Two C cells lie side by side in a toy tank, and each of their four ends needs a springy contact that also takes a soldered wire: 400,000 a year. One 2.2 mm screw holds the contact on a boss above the cell; from this screw, the end of the longest cell (50 mm) is 4.5 mm outward and its axis 19.3 mm down. The contact reaches the cell through a window 8.2 mm wide, from 3.8 to 7 mm outward, and at the plus ends it then hangs between ribs 8.6 mm apart. It must press on cells down to 48.6 mm long, let them slide in from below, and carry 1.4 A for a moment.

Spring and conductor in one calls for phosphor bronze, stamped from 0.6 mm strip and bent twice. At 8 mm wide it fits the window and the ribs, and it's stiff enough to press a heavy cell.

The foot lies flat on the boss, with a 2.5 mm hole for the screw. Its tail runs 8 mm inward and has a 1.4 mm eye for the wire, 6 mm from the screw, so that soldering stays away from the spring.

Outward of the screw the strip turns down through the window on a 1.2 mm inner radius. The leaf is about 18 mm long and leans 9.5° toward the cell, so it touches near the cell's axis. There it bends back by 30° for another 4 mm. This ramp lets a cell push the leaf aside as it comes up from below; its free tip stands 0.4 mm outward of the longest cell's end.

The longest cell pushes the leaf back to a lean of 6°. Made with that lean, it would press on nothing: it would just touch a 50 mm cell, and a 48.6 mm one would have 0.7 mm of air at each end. So the first bend is 99.5° instead of 96°, and the free leaf stands 1.1 mm further in. The longest cell bends it by that 1.1 mm, the shortest by 0.4 mm, and I expect about 4 N and 1.5 N, to be tested.

The free leaf also reaches 0.4 mm past the window's inner edge. The contact therefore goes in about 0.5 mm outward of its place, and slides back over its boss before the screw is driven.

The part in FreeCAD (millimetres):

```python
"""Cell contact, drawn free; against the longest cell its leaf leans 3.5 degrees less."""

import math
import FreeCAD as App
import Part
from FreeCAD import Vector

SMALL_CLEAR_D = 2.5
CELL_L = 50
CELL_Z = 22.2
STRIP_T = 0.6
STRIP_W = 8
STRIP_R = 1.2
CONTACT_X, CONTACT_Z = 20.5, 41.5  # each contact screw from the cells' middle, and its boss
LEAF_LEAN, LEAD_IN, LEAD_IN_L, TAIL_L, EYE_AT, EYE_D = 6, 30, 4, 8, 6, 1.4
FREE_LEAN = 9.5  # as made; the longest cell pushes the leaf back to LEAF_LEAN, which sets its length and its knee
LEAN = math.radians(LEAF_LEAN)
LEAF_L = (CONTACT_Z - CELL_Z - STRIP_R * (1 + math.sin(LEAN)) - (STRIP_R + STRIP_T) * math.sin(LEAN)) / math.cos(LEAN)
KNEE_X = CELL_L / 2 - CONTACT_X - STRIP_R * math.cos(LEAN) + LEAF_L * math.sin(LEAN) + (STRIP_R + STRIP_T) * (1 - math.cos(LEAN))


def polar(length, angle):
    """A vector in the XZ plane, its angle in degrees from +x towards +z."""
    a = math.radians(angle)
    return Vector(length * math.cos(a), 0, length * math.sin(a))


def contact_leaf():
    middle = STRIP_R + STRIP_T / 2
    # centres of the two bends, on the strip's near edge
    knee = Vector(KNEE_X, -STRIP_W / 2, -STRIP_R)
    crest = knee + polar(2 * middle, -FREE_LEAN) + polar(LEAF_L, -90 - FREE_LEAN)
    crest_start = 180 - FREE_LEAN

    sides = []
    ends = []
    # the bends turn opposite ways, so the face outside the knee is inside the crest
    for knee_r, crest_r in ((STRIP_R, STRIP_R + STRIP_T), (STRIP_R + STRIP_T, STRIP_R)):
        root = knee + polar(knee_r, 90)
        knee_end = knee + polar(knee_r, -FREE_LEAN)
        crest_begin = crest + polar(crest_r, crest_start)
        crest_end = crest + polar(crest_r, crest_start + LEAD_IN)
        tip = crest_end + polar(LEAD_IN_L, LEAD_IN - 90 - FREE_LEAN)
        sides.append([
            Part.Arc(root, knee + polar(knee_r, (90 - FREE_LEAN) / 2), knee_end).toShape(),
            Part.LineSegment(knee_end, crest_begin).toShape(),
            Part.Arc(crest_begin, crest + polar(crest_r, crest_start + LEAD_IN / 2), crest_end).toShape(),
            Part.LineSegment(crest_end, tip).toShape(),
        ])
        ends.append((root, tip))
    (root_a, tip_a), (root_b, tip_b) = ends
    tip_edge = Part.LineSegment(tip_a, tip_b).toShape()
    root_edge = Part.LineSegment(root_b, root_a).toShape()

    profile = Part.Face(Part.Wire(sides[0] + [tip_edge] + sides[1][::-1] + [root_edge]))
    return profile.extrude(Vector(0, STRIP_W, 0))


foot = Part.makeBox(TAIL_L + KNEE_X, STRIP_W, STRIP_T, Vector(-TAIL_L, -STRIP_W / 2, 0))
tail_corners = [
    e for e in foot.Edges
    if abs(e.CenterOfMass.x + TAIL_L) < 1e-4 and abs(e.CenterOfMass.z - STRIP_T / 2) < 1e-4
    and abs(e.Length - STRIP_T) < 1e-4
]
foot = foot.makeFillet(2, tail_corners)
foot = foot.cut(Part.makeCylinder(SMALL_CLEAR_D / 2, STRIP_T + 2, Vector(0, 0, -1)))
foot = foot.cut(Part.makeCylinder(EYE_D / 2, STRIP_T + 2, Vector(-EYE_AT, 0, -1)))

contact = foot.fuse(contact_leaf()).removeSplitter()

result = contact
Part.show(result)
```
